We need a small holder for a light sensor, two a year: one at the left front of a robot's deck and one at the right. One shape for both sides would save trouble.

The sensor sits on a board 20.3 x 10.2 x 1.6 mm with a 3.2 mm hole on its long middle line. The board stands upright, long side level, and faces forward. An M3 screw and nut hold it.

From the deck's front edge and centre line, the deck offers an M3 screw at x 46, y 16.3, with a 7 mm washer under its nut. Behind it a gearbox begins at y 26.7, and the board's screw has a 1.8 mm head on that side. In front, a pillar's M3 nut, 6.4 mm across its corners, stands on the deck at x 40, y 10. The deck ends at x 50; a millimetre of overhang is harmless. The load is only the board's few grams and ordinary handling.

With so little load, the clearances set the sizes. The bracket is a right angle in 1 mm 5052 aluminium, laser-cut and bent once, 10 mm wide so that the 7 mm washer sits fully on it.

Both legs are the same: 12.2 mm long with a 3.2 mm hole 7.5 mm from the outside corner. It therefore has no left or right hand and no wrong way up.

The 7.5 mm suits both legs. On the upright one, the board's lower edge comes 2.4 mm above the deck, just over the bend, which ends at 2 mm, so the board lies flat. On the foot, it puts the upright's back face at y 23.8. The screw head behind reaches 25.6 and clears the gearbox by more than 1 mm.

The free ends have 4 mm corner radii. The foot needs them: a square corner would run into the pillar's nut, and the round one clears it by 0.3 mm.

The part in FreeCAD (millimetres):

```python
"""Sensor bracket.

The origin is the middle of the outside corner, on the deck. z is up, and y runs along the foot, toward the deck's front edge.
"""

import math
import FreeCAD as App
import Part
from FreeCAD import Vector

M3_HOLE = 3.2
SHEET, BEND_R = 1, 1
ANGLE_W, ANGLE_LEG, ANGLE_HOLE, ANGLE_END_R = 10, 12.2, 7.5, 4


def bend_start(thick):
    """How far from the outside corner the flat ends."""
    return (BEND_R + 1) * thick


def angle_bracket(width, foot, leg, thick, corner, foot_holes, leg_holes):
    """Holes are (x, distance from the corner, diameter)."""
    start = bend_start(thick)

    def point(y, z):
        return Vector(-width / 2, y, z)

    def bend_middle(radius):
        p = start - radius * math.cos(math.radians(45))
        return point(p, p)

    profile = Part.Wire([
        Part.makePolygon([point(start, 0), point(foot, 0), point(foot, thick), point(start, thick)]),
        Part.Arc(point(start, thick), bend_middle(start - thick), point(thick, start)).toShape(),
        Part.makePolygon([point(thick, start), point(thick, leg), point(0, leg), point(0, start)]),
        Part.Arc(point(0, start), bend_middle(start), point(start, 0)).toShape(),
    ])
    bracket = Part.Face(profile).extrude(Vector(width, 0, 0))

    # The short edges across the sheet, at the ends of the foot and the leg
    ends = [e for e in bracket.Edges
            if abs(e.Length - thick) < 1e-6
            and (abs(e.CenterOfMass.y - foot) < 1e-6 or abs(e.CenterOfMass.z - leg) < 1e-6)]
    bracket = bracket.makeFillet(corner, ends)

    for x, y, d in foot_holes:
        bracket = bracket.cut(Part.makeCylinder(d / 2, thick, Vector(x, y, 0)))
    for x, z, d in leg_holes:
        bracket = bracket.cut(Part.makeCylinder(d / 2, thick, Vector(x, 0, z), Vector(0, 1, 0)))
    return bracket


SENSOR_BRACKET = dict(width=ANGLE_W, foot=ANGLE_LEG, leg=ANGLE_LEG, thick=SHEET, corner=ANGLE_END_R,
                      foot_holes=[(0, ANGLE_HOLE, M3_HOLE)], leg_holes=[(0, ANGLE_HOLE, M3_HOLE)])

result = angle_bracket(**SENSOR_BRACKET)
Part.show(result)
```
